The arm of a small hydraulic kit swings sideways on one screw. If the screw pinches the arm, it will not swing; if it is left loose, it works out. This part lets the screw be tightened fully.

Heights are from the top face of the block that the screw bites into:
- The arm's strip is 5 mm thick and 10 mm wide, with its middle at 8.3 mm and a 7 mm hole.
- The screw is a #10 (4.83 mm), with a head 9.4 mm across.
- The block is 10 mm wide.
- The arm turns through 73°, by hand, with up to 0.4 N·m trying to tip it off square.
- It should run without oil and survive splashes.
- Yearly need: 20,000.

The screw has to clamp something other than the arm, so the sleeve carries the clamp and the arm runs round it. Acetal slides on ABS without oil and takes up little water. Injection moulding gives both diameters in one shot, with the parting line on the shoulder, away from the running faces.

The shoulder is 5.7 mm high, which puts the arm at its height with 0.1 mm of play below. Its 9.6 mm diameter is nearly the full width of the strip, since the tipping moment is carried at its edge: 0.4 N·m over about 9.5 mm is 42 N.

The journal is 6.8 mm across, 0.2 mm less than the arm's hole, and 5.2 mm long, 0.2 mm more than the arm's thickness. The screw's head seats on it and leaves the arm free. A 5 mm bore clears the screw, and a 0.3 mm chamfer helps the arm on.

CAD program (CadQuery, mm):

```python
"""Boom sleeve. The origin is the middle of the shoulder; the journal is 0.2 longer than the boom is thick, and the screw's head seats on it."""

import cadquery as cq

PLAY = 0.1  # between faces that turn on each other
STRIP_T = 5
BLOCK_H = 10
SHOULDER_D = 9.6
JOURNAL_D = 6.8
FLANGE_W = 29.6
HEAD_T = 8
CLEAR_D = 5
BORE_Z = (BLOCK_H + FLANGE_W) / 2 + PLAY  # axis of the water cylinder that swings the arm; this and BOOM_Z, the arm's middle, are heights from the block's middle, 5 below its top face
BOOM_Z = BORE_Z - HEAD_T / 2 - PLAY - STRIP_T / 2
SHOULDER_L = BOOM_Z - (STRIP_T + BLOCK_H) / 2 - PLAY

sleeve = (
    cq.Workplane("XY")
    .cylinder(SHOULDER_L, SHOULDER_D / 2)
    .faces(">Z")
    .workplane()
    .circle(JOURNAL_D / 2)
    .extrude(STRIP_T + 2 * PLAY)
    .faces(">Z")
    .edges()
    .chamfer(0.3)
    .faces(">Z")
    .workplane()
    .hole(CLEAR_D)
)

result = sleeve
```
